At its far end a 10 mm ball screw runs in a single 688 bearing, 8 x 16 x 5 mm, and this block holds that bearing. The other end takes all thrust, so the bearing must be free to move a little along the axis.

Datum: the screw's axis, where it crosses the plane of a frame member's inner face. The bearing lies from 4 to 9 mm inside that plane. Behind it the screw runs on to 1 mm inside the plane, and carries a clip 12 mm across. The member is a 20 mm slot profile whose top is 25 mm below the axis; its slot line is 35 mm below and holds M5 nuts. A second profile meets it at the corner. Its face is 30 mm to the left, as one looks from the screw toward the block, and parallel to the screw, with its slot also 35 mm below the axis. The screw has to end up parallel to this second profile. Slot mouths are 6.2 mm.

Allow 20 N of radial load. Indoors, 100 a year.

Two profiles meet here, and each gets one job: the first holds the block, the second aligns it. The base spreads 30 mm to the second profile and carries a tongue, 6 mm wide and 1 mm high, in its slot. Two M5 screws, 28 mm apart in 5.5 mm holes, clamp the block to the first without forcing its position.

The bearing seat is 16 mm in diameter and 7.8 mm deep, open toward the screw. The bearing can slide 1.8 mm before it meets the floor. Steel screw and aluminium frame grow apart by only about 0.14 mm over 410 mm and 30 K.

For 20 N, 10 mm of 6061-T6 is ample, with 6 mm of wall round the seat. Outline, seat and holes are milled in one set-up, with 8.5 mm fillets where the upright meets the base. The 1 mm steps beside the tongue are milled from the side in a second set-up, which leaves their roots sharp; a cutter along the screw's axis would round them, and they would hold the base off the second profile.

The part in FreeCAD (millimetres):

```python
"""Y bearing block. At the far end, where the bearing floats.

z runs along the screw, from the first profile's inner face into the frame; y is up, and the second profile lies toward -x.
"""

import math

import FreeCAD as App
import Part
from FreeCAD import Vector

CLEARANCE = {3: 3.4, 4: 4.5, 5: 5.5}
LEAD_IN = 0.5
PROFILE = 20
TONGUE_W = 6
TONGUE_H = 1
RAIL_X = 278
BEARING_D = 16
THRUST_BEARING_T = 4
BLOCK_T = 10
BLOCK_R = 14
BEARING_PROUD = 0.2  # sets the seat's depth; at the screw's other end two 4 mm bearings stand this far out of a like seat, to be clamped by a cap
BEARING_SEAT, SHOULDER_D = 2 * THRUST_BEARING_T - BEARING_PROUD, 13.5
Y_SCREW_X, Y_SCREW_Z = 238, 25
Y_BLOCK_BASE, Y_BLOCK_BOLTS, Y_BLOCK_BEVEL, Y_BLOCK_FILLET = 23, 28, 4, 8.5
Y_BLOCK_REACH = RAIL_X - PROFILE / 2 - Y_SCREW_X  # to the second profile's face; the block at the screw's other end reaches as far, which sets the screw parallel to that profile
Z = Vector(0, 0, 1)
ENDS = (-1, 1)


def block(x, y, z):
    """A box between limits."""
    spans = [sorted(v) for v in (x, y, z)]
    return Part.makeBox(*(b - a for a, b in spans), Vector(*(a for a, b in spans)))


def drill(points, normal, d, depth):
    """Holes from points on a face with this outward normal."""
    return [Part.makeCylinder(d / 2, depth, Vector(*p), -normal) for p in points]


def lead_in(point, normal, d, size=LEAD_IN):
    return Part.makeCone(d / 2 + size, d / 2, size, Vector(*point), -normal)


def symmetric(half):
    return [*half, *[(-x, y) for x, y in reversed(half)]]


def bearing_seat():
    """The seat for 8 x 16 bearings, open toward +z. This block does without threads for a cap."""
    return [
        *drill([(0, 0, BLOCK_T)], Z, SHOULDER_D, BLOCK_T),
        *drill([(0, 0, BLOCK_T)], Z, BEARING_D, BEARING_SEAT),
        lead_in((0, 0, BLOCK_T), Z, BEARING_D),
    ]


Y_SLOT = -Y_SCREW_Z - PROFILE / 2  # the height of the frame's inner slots, from the Y screw


def y_block_outline(side):
    """side: the way along x in which the base reaches the second profile."""
    left, right = sorted((side * Y_BLOCK_REACH, -side * Y_BLOCK_BASE))
    top, bottom = -Y_SCREW_Z, -Y_SCREW_Z - PROFILE
    foot = BLOCK_R + Y_BLOCK_FILLET
    neck = top + Y_BLOCK_FILLET
    mid = Y_BLOCK_FILLET * (1 - math.sqrt(0.5))
    base = [(-foot, top), (left, top), (left, bottom), (right, bottom), (right, top), (foot, top)]
    head = symmetric([(BLOCK_R, neck), (BLOCK_R, BLOCK_R - Y_BLOCK_BEVEL), (BLOCK_R - Y_BLOCK_BEVEL, BLOCK_R)])
    fillets = [
        Part.Arc(Vector(e * foot, top, 0), Vector(e * (BLOCK_R + mid), top + mid, 0), Vector(e * BLOCK_R, neck, 0)).toShape()
        for e in ENDS
    ]
    base_edges = Part.makePolygon([Vector(x, y, 0) for x, y in base]).Edges
    head_edges = Part.makePolygon([Vector(x, y, 0) for x, y in head]).Edges
    return Part.Face(Part.Wire([*base_edges, fillets[1], *head_edges, fillets[0]]))


def y_block_tongue(side, length):
    """The tongue for the second profile's slot."""
    return block((side * Y_BLOCK_REACH, side * (Y_BLOCK_REACH + TONGUE_H)), (Y_SLOT - TONGUE_W / 2, Y_SLOT + TONGUE_W / 2), (0, length))


def y_block_holes():
    """The holes for the screws into the first profile."""
    return drill([(e * Y_BLOCK_BOLTS / 2, Y_SLOT, BLOCK_T) for e in ENDS], Z, CLEARANCE[5], BLOCK_T)


support = y_block_outline(-1).extrude(Z * BLOCK_T)
support = support.fuse(y_block_tongue(-1, BLOCK_T)).removeSplitter()
for hole in y_block_holes() + bearing_seat():
    support = support.cut(hole)

result = support.removeSplitter()
Part.show(result)
```
